A 19.05 mm ground steering rack slides at up to 35 mm/s through an aluminium housing, and one of these guides it at each end, greased and under a rubber bellows. Along the rack's axis from the housing's middle, the 24 mm bore ends at 45 mm and a pocket for the pinion takes up the first 16.5 mm; the bellows has a 29.2 mm mouth with a 7 mm wide clip and needs a seat just outside the housing. Rack teeth with a pitch of 4.7 mm travel right through the guide, which takes up to about 900 N sideways when one wheel is jammed and the motor stalls; make six a year.

Bronze on ground steel suits slow sliding with grease, and a turned piece can have its bore and seat finished in one chucking, so they run true to each other.

The guide is 30 mm long. That spreads 900 N to 900 / (19.05 x 30) = 1.6 MPa, and it is longer than six tooth pitches, so no single tooth can drop in and catch.

Twenty of those millimetres are pressed into the housing and end 8.5 mm short of the pinion's pocket. The seat is 24.05 mm, a 0.05 mm press. The bore is 19.13 mm, so even if it closed by the full press, 0.03 mm of running clearance would remain.

The other 10 mm form a 30 mm collar. It stops against the housing when pressed home, and it carries the bellows: the 29.2 mm mouth stretches over it, and there is room for the 7 mm clip.

The part in CadQuery (millimetres):

```python
"""Rack bush. Z runs outward along the rack; z = 0 is the pressed-in end, 25 mm from the housing's middle."""

import cadquery as cq

RACK_D = 19.05
RACK_BORE = 24
RACK_BUSH = [(RACK_BORE + 0.05, 20), (30, 10)], [(RACK_D + 0.08, 30)]

outside, bore = RACK_BUSH
(body_d, body_length), (flange_d, flange_length) = outside
bore_d = bore[0][0]
edge = 0.5  # chamfers on the outer edges

flange = (
    cq.Workplane("XY", origin=(0, 0, body_length))
    .circle(flange_d / 2)
    .extrude(flange_length)
    .edges("%CIRCLE")
    .chamfer(edge)
)

result = (
    cq.Workplane("XY")
    .circle(body_d / 2)
    .extrude(body_length)
    .edges("<Z")
    .chamfer(edge)
    .union(flange)
    .faces(">Z")
    .workplane(origin=(0, 0, 0))
    .hole(bore_d)
    .edges(cq.selectors.RadiusNthSelector(0))
    .chamfer(edge)
)
```
